Design the ring-shaped foot wall of a bedside lamp, which lets the sound of a downward-facing speaker (outlet 35 mm across, ending 11 mm above the table) out at the sides through 0.5 mm cloth glued over it and wrapped 6 mm under it, 62 mm square outside. From the table and the centre line, y to the rear: the base plate below lies at 3.3 mm, with 7.5 mm bosses up to 4.8 mm on a 40 mm square and a 3 mm post at (-10, -23.5); the lamp body's floor above spans 10 to 12 mm, with 5.4 mm holes on the same square, and 2.6 mm screws clamp the stack, which carries a 30 N press. At the back a port board, 28.4 mm wide, reaches y = 27.8, and a 13 mm wide socket housing stands on it from 5.1 mm up, out to y = 29.2; neither may load this part. Yearly need: 20,000.

Sound slots normally call for slides in the mould. Here all 24 are open to the rim, so an ABS injection mould pulls straight. They are 3.3 mm wide at the bottom and 3.8 mm high, about 300 mm² in all, in a 1.8 mm wall.

A slotted rim is a poor support, so it ends at 9.8 mm, 0.2 mm short of the body. Four 7.6 mm tubes reach 10 mm and take the press. Each has a cup below that fits over a base plate boss, a 5 mm spigot above that centres the body, and a rib to its corner.

The floor is open under speaker and port board, and has a 3.4 mm hole for the post. At the back a flat panel frames the socket housing. Its notch ends at 4.7 mm, 0.4 mm below the housing, so plug forces stay off it. The panel leans 3 degrees, because the mould's halves shut on each other in the notch.

The part in CadQuery (millimetres):

```python
"""Collar."""

import math
import cadquery as cq

WALL = 2  # the lamp body's floor
DRAFT = 1
LEAST_DRAFT = 0.5
BORE_DRAFT = 0.6
PLAY = 0.2  # a side, between mouldings
FIT = 2 * PLAY  # on a diameter
LEAD_IN = 0.4
BLEND = 0.6  # inside corners
HOOD_W = 100
BODY_Z = 10
BODY_FLOOR_Z = BODY_Z + WALL
COLLAR_W = 62
COLLAR_CORNER = 13
COLLAR_EDGE = 4.5
COLLAR_DRAFT = 3
COLLAR_Z = 3.3
COLLAR_RIM_Z = BODY_Z - PLAY  # the body stands on the screws' tubes, not on the slotted rim
COLLAR_WALL, COLLAR_OPENING = 1.8, 42
CLOTH = 0.5
COLLAR_FLOOR_Z = COLLAR_Z + CLOTH + COLLAR_WALL
SLOT_W, SLOT_Z, SLOT_PITCH, SLOT_FIRST, SLOTS = 3.5, 6, 5, 4.5, 4  # sound slots behind the cloth, open to the rim, on either side of a wide post
SLOT_ANGLES = (0, 180, 270)
FOOT_SCREWS = 40  # square pattern
FOOT_BOSS_Z = 4.8
FOOT_BOSS = 7.5
FOOT_CUP = 10.6
FOOT_TUBE = 7.6
FOOT_SPIGOT = 5
FOOT_KEY_AT = (-10, -23.5)
FOOT_KEY = 3
PANEL_W, PANEL_IN_Y, PANEL_OUT_Y = 32, 28, 29.2
PORT_W = 28.4
PORT_TOP_Z = 5.1
BAY_W = PORT_W + 3 * PLAY
PORT_WIRES_Y = 18.8
SADDLE_W = 13
SILL_Z = PORT_TOP_Z - 2 * PLAY  # the notch's sill stays clear of the socket housing, even when a plug bends the port board down a little
GUSSET = 4.5
LONG_CLEAR = 2.9


def slope(degrees):
    return math.tan(math.radians(degrees))


def corners(width, depth, y=0):
    return [(sx * width / 2, y + sy * depth / 2) for sy in (-1, 1) for sx in (-1, 1)]


FOOT_SPOTS = corners(FOOT_SCREWS, FOOT_SCREWS)


def tub(width, depth, corner, rim_z, end_z, draft):
    """A drafted block with round corners that narrows from its rim down to its end."""
    outline = cq.Sketch().rect(width, depth).vertices().fillet(corner)
    rim = cq.Plane(origin=(0, 0, rim_z), xDir=(1, 0, 0), normal=(0, 0, -1))
    return cq.Workplane(rim).placeSketch(outline).extrude(rim_z - end_z, taper=draft)


def pin(d, root_z, tip_z, draft=DRAFT, hole=False, lead=0):
    """A drafted boss or cored hole, d across at the root. lead chamfers a boss's tip or a hole's mouth."""
    length = abs(tip_z - root_z)
    root, tip = d / 2, d / 2 - length * slope(draft)
    if not lead:
        flank = [(root, 0), (tip, length)]
    elif not hole:
        flank = [(root, 0), (tip, length - lead), (tip - lead, length)]
    else:
        flank = [(root + lead, 0), (root, lead), (tip, length)]
    way = math.copysign(1, tip_z - root_z)
    return turned([(0, root_z), *[(r, root_z + way * z) for r, z in flank], (0, tip_z)])


def turned(profile):
    """A body of revolution from (radius, z) corners."""
    return cq.Workplane("XZ").polyline(profile).close().revolve(360, (0, 0, 0), (0, 1, 0))


def blade(profile, thickness, draft=LEAST_DRAFT):
    """A rib in the XZ plane from (x, z) corners, this thick at its lowest point and thinning upward."""
    low, high = min(z for _, z in profile), max(z for _, z in profile)
    half, thin = thickness / 2, thickness / 2 - (high - low) * slope(draft)
    section = (
        cq.Workplane("YZ")
        .polyline([(-half, low), (half, low), (thin, high), (-thin, high)])
        .close()
        .extrude(HOOD_W, both=True)
    )
    return cq.Workplane("XZ").polyline(profile).close().extrude(max(half, thin) + 1, both=True).intersect(section)


def at_spots(body, spots):
    shape = body.val()
    return cq.Workplane("XY").pushPoints(spots).eachpoint(lambda loc: shape.moved(loc))


def turn(body, angle):
    return body.rotate((0, 0, 0), (0, 0, 1), angle)


def collar_skin(inset=0):
    width = COLLAR_W - 2 * inset
    block = tub(width, width, COLLAR_CORNER - inset, BODY_Z, COLLAR_Z + inset, COLLAR_DRAFT)
    return block.faces("<Z").edges().fillet(COLLAR_EDGE - inset)


def collar_room():
    """The collar's inside, with the sound slots and the notch for the socket housing, all open to the rim."""
    reach = COLLAR_W / 2 - GUSSET
    slot = blade([(reach, SLOT_Z), (COLLAR_W / 2, SLOT_Z), (COLLAR_W / 2, BODY_Z), (reach, BODY_Z)], SLOT_W - PLAY, -DRAFT)
    notch = blade([(reach, SILL_Z), (COLLAR_W / 2, SILL_Z), (COLLAR_W / 2, BODY_Z), (reach, BODY_Z)], SADDLE_W + PLAY, -DRAFT)
    bay = (
        cq.Workplane("XY")
        .box(BAY_W, PANEL_OUT_Y - PORT_WIRES_Y, BODY_Z - COLLAR_FLOOR_Z, centered=(True, False, False))
        .translate((0, PORT_WIRES_Y, COLLAR_FLOOR_Z))
    )
    panel = (
        cq.Workplane("XY")
        .box(COLLAR_W, GUSSET, 2 * BODY_Z, centered=(True, False, True))
        .rotate((0, 0, 0), (1, 0, 0), -BORE_DRAFT)
        .translate((0, PANEL_IN_Y, COLLAR_FLOOR_Z))
    )
    room = collar_skin(CLOTH + COLLAR_WALL).union(bay).cut(panel)
    slots = at_spots(slot, [(0, side * (SLOT_FIRST + k * SLOT_PITCH)) for side in (-1, 1) for k in range(SLOTS)])
    for angle in SLOT_ANGLES:
        room = room.union(turn(slots, angle))
    return room.union(turn(notch, 90))


def collar_body():
    # The flat port panel at the back, whose ends stand on the base plate; it leans like the other sides, as the mould's halves shut on each other in its notch
    panel = tub(PANEL_W, 2 * GUSSET, 0.5, BODY_Z, COLLAR_Z, DRAFT).translate((0, PANEL_OUT_Y, 0))
    back = [(PANEL_OUT_Y + (z - SILL_Z) * slope(COLLAR_DRAFT), z) for z in (0, COLLAR_RIM_Z)]
    bounds = (
        cq.Workplane("YZ")
        .polyline([(-COLLAR_W, 0), *back, (-COLLAR_W, COLLAR_RIM_Z)])
        .close()
        .extrude(COLLAR_W, both=True)
    )
    return collar_skin(CLOTH).union(panel).intersect(bounds)


under_z, cup_z, tube_r = COLLAR_Z + CLOTH, FOOT_BOSS_Z + COLLAR_WALL, math.hypot(*FOOT_SPOTS[0])
corner_r = math.sqrt(2) * (COLLAR_W / 2 - COLLAR_CORNER) + COLLAR_CORNER - CLOTH - COLLAR_WALL
collar = collar_body().cut(collar_room())

# Cups over the base plate's bosses, with tubes and spigots for the long screws, each tied to its corner
stud = (
    pin(FOOT_CUP, COLLAR_FLOOR_Z, cup_z)
    .union(pin(FOOT_TUBE, cup_z, BODY_Z))
    .edges(cq.selectors.RadiusNthSelector(1))  # the tube's root
    .fillet(BLEND)
    .union(pin(FOOT_SPIGOT, BODY_Z, BODY_FLOOR_Z - LEAD_IN, lead=LEAD_IN / 2))
)
collar = collar.union(at_spots(stud, FOOT_SPOTS))
tie = blade([(tube_r, COLLAR_FLOOR_Z), (corner_r, COLLAR_FLOOR_Z), (corner_r + COLLAR_WALL / 2, COLLAR_RIM_Z - LEAD_IN), (tube_r, COLLAR_RIM_Z - LEAD_IN)], COLLAR_WALL)
for angle in (45, 135, 225, 315):
    collar = collar.union(turn(tie, angle))
bore = (
    pin(FOOT_BOSS + FIT, under_z, FOOT_BOSS_Z, hole=True, lead=LEAD_IN / 2)
    .union(pin(FOOT_TUBE - 2 * COLLAR_WALL, FOOT_BOSS_Z, BODY_Z - COLLAR_WALL, hole=True))
    .union(pin(LONG_CLEAR + PLAY, BODY_FLOOR_Z, FOOT_BOSS_Z, BORE_DRAFT, hole=True))
)
collar = collar.cut(at_spots(bore, FOOT_SPOTS))

# The floor is open under the speaker and the port board, and has a hole for the base plate's post
floor = cq.Workplane("XY", origin=(0, 0, COLLAR_Z))
collar = (
    collar.cut(floor.circle(COLLAR_OPENING / 2).extrude(COLLAR_FLOOR_Z - COLLAR_Z))
    .cut(floor.box(BAY_W, PANEL_IN_Y, COLLAR_FLOOR_Z - COLLAR_Z, centered=(True, False, False)))
    .cut(pin(FOOT_KEY + FIT, under_z, COLLAR_FLOOR_Z, 0, hole=True, lead=LEAD_IN).translate((*FOOT_KEY_AT, 0)))
)

result = collar
```
